Last gear of the drive that turns a robot vacuum's cleaning roller. It also holds the roller's driven end. Datum: roller axis and the gear case's inner face, depths outward.

- It meshes with an acetal gear 16.8 away: module 0.6, 28 teeth, 20°, profile shift −0.35, from 4.9 to 7.7. Ratio 1:1.
- The case has a bearing bore from −8.5 to 4.8, which narrows inward with 0.6° of draft a side, from 7.16 mm to 6.89. It leaves a radius of 9.6 round the teeth.
- The cover, from 8 to 9.8, has a 4.15 mm hole.
- The roller ends at −10.5, with a square socket 5.2 wide and 5 deep.
- To be cleaned, the roller is tilted by 5.5° and drawn off by hand, without tools.
- 0.044 N m at 1,244 rpm, 0.09 N m at a jam.
- 50,000 a year.

Gear, shaft and coupling are one moulding in PA6, which runs against the acetal gear as an unlike pair.

The teeth mirror their partner: 28, with a shift of +0.35, which keeps the centre distance at 16.8 mm. At a jam they carry 0.09 / 0.0084 = 11 N.

The shaft runs along the whole bearing. It is 7 mm thick at the gear and tapers as the bore does, to 6.7 mm at its shoulder, so the play stays at about 0.17 mm. A 4 mm journal in the cover steadies the other side. The shoulder ends 0.5 mm short of the roller. The two turn together, so the gap is there for end play and for the tilt, which takes 0.3 mm of it at the shoulder's edge.

Then comes a 5 mm square, 4.7 mm long. Each face tapers by 4 degrees: with the play in the socket, the roller can tilt and slide off. A straight square would jam. A 2.6 mm hole runs up the shaft to the gear and evens out the wall. At the square's root 0.09 N m still gives only about 4 MPa. The part is fed at the end of its journal.

CAD program (build123d, mm):

```python
"""Roller gear. Its square tapers, so that the roller can be tilted and drawn off it."""

import math
from build123d import *

DRAFT, LEAD_IN = 0.6, 0.3
LAYER = 2.8
GEAR_SHIFT = 0.35
BACKLASH = 0.1
FIRST_MESH = (0.5, 12, 36)
ROLLER_MESHES = ((0.6, 28, 28), (0.6, 11, 28), FIRST_MESH)
SQUARE = 5  # drives the roller
CORE_X = 77
ROLLER_CASE_X = 87.5
ROLLER_CASE_W = 8


def tan(degrees):
    return math.tan(math.radians(degrees))


def step(start, length, angle):
    return start[0] + length * math.cos(math.radians(angle)), start[1] + length * math.sin(math.radians(angle))


def rect(x0, x1, y0, y1, corner=0):
    with BuildSketch() as sketch:
        with Locations(((x0 + x1) / 2, (y0 + y1) / 2)):
            Rectangle(abs(x1 - x0), abs(y1 - y0))
        if corner:
            fillet(sketch.vertices(), corner)
    return sketch.sketch


def centred(at, width, depth, corner=0):
    return rect(at[0] - width / 2, at[0] + width / 2, at[1] - depth / 2, at[1] + depth / 2, corner)


def discs(points, diameter):
    with BuildSketch() as sketch:
        with Locations(*points):
            Circle(diameter / 2)
    return sketch.sketch


def disc(diameter, at=(0, 0)):
    return discs([at], diameter)


def polygon(*points):
    clockwise = sum((b[0] - a[0]) * (b[1] + a[1]) for a, b in zip(points, points[1:] + points[:1])) > 0
    with BuildSketch() as sketch:
        Polygon(*(points[::-1] if clockwise else points), align=None)
    return sketch.sketch


def teeth(module, count, shift):
    """Involute teeth of 20 degrees, the first one on +x. Pinions are shifted out and their wheels in."""
    pitch = module * count / 2
    base, tip, root = pitch * math.cos(math.radians(20)), pitch + module * (1 + shift), pitch - module * (1.25 - shift)
    involute = lambda radius: math.tan(math.acos(base / radius)) - math.acos(base / radius)
    thickness = module * (math.pi / 2 + 2 * shift * tan(20) - BACKLASH)
    half = lambda radius: math.degrees(thickness / (2 * pitch) + involute(pitch) - involute(max(radius, base)))
    flank = [root, max(base, root) * 0.65 + tip * 0.35, tip]
    with BuildSketch() as sketch:
        with BuildLine():
            for k in range(count):
                rise, fall, following = ([step((0, 0), r, 360 * n / count + way * half(r)) for r in flank] for n, way in ((k, -1), (k, 1), (k + 1, -1)))
                ThreePointArc(*rise)
                Line(rise[-1], fall[-1])
                ThreePointArc(*fall)
                Line(fall[0], following[0])
        make_face()
    return sketch.sketch


def prisms(outlines, z0, z1, draft=DRAFT, plane=Plane.XY):
    """Solids on outlines that lie at z0 of the plane and narrow by the draft on their way to z1."""
    solids = []
    for face in (face for outline in (outlines if isinstance(outlines, list) else [outlines]) for face in outline.faces()):
        solid = Solid.extrude(Pos(0, 0, z0) * face, (0, 0, z1 - z0))
        if draft:
            walls = [wall for wall in solid.faces() if abs(wall.normal_at().Z) < 1e-6]
            solid = solid.draft(walls, Plane((0, 0, z0), z_dir=(0, 0, z1 - z0)), draft)
        solids.append(plane * solid)
    return solids


def pad(outlines, z0, z1, draft=DRAFT, plane=Plane.XY):
    add(prisms(outlines, z0, z1, draft, plane))


def pocket(outlines, z0, z1, draft=DRAFT, plane=Plane.XY):
    add(prisms(outlines, z0, z1, draft, plane), mode=Mode.SUBTRACT)


def turned(*profile, at=(0, 0)):
    """The solid that a profile of (radius, z) gives about an upright axis."""
    return Pos(*at) * Solid.revolve((Plane.XZ * polygon(*profile)).face(), 360, Axis.Z)


def pegs(points, diameter, z0, z1, plane=Plane.XY):
    """Pins without draft, with a lead-in at their tip z1."""
    radius, way = diameter / 2, math.copysign(1, z1 - z0)
    add([plane * turned((0, z0), (radius, z0), (radius, z1 - way * LEAD_IN), (radius - LEAD_IN, z1), (0, z1), at=at) for at in points])


ROLLER_LAYERS = (2.1, 2.1 + LAYER)

low, shoulder = ROLLER_LAYERS[1], CORE_X + 0.5 - ROLLER_CASE_X
with BuildPart() as gear:
    pad(teeth(*ROLLER_MESHES[0][:2], GEAR_SHIFT), low, low + LAYER, 0)
    pegs([(0, 0)], 4, low + LAYER, ROLLER_CASE_W + 1.7)
    pad(disc(7), low, shoulder)
    pad(centred((0, 0), SQUARE, SQUARE, 0.6), shoulder, shoulder - 4.7, 4)
    pocket(disc(2.6), shoulder - 4.7, low)

result = gear.part
```
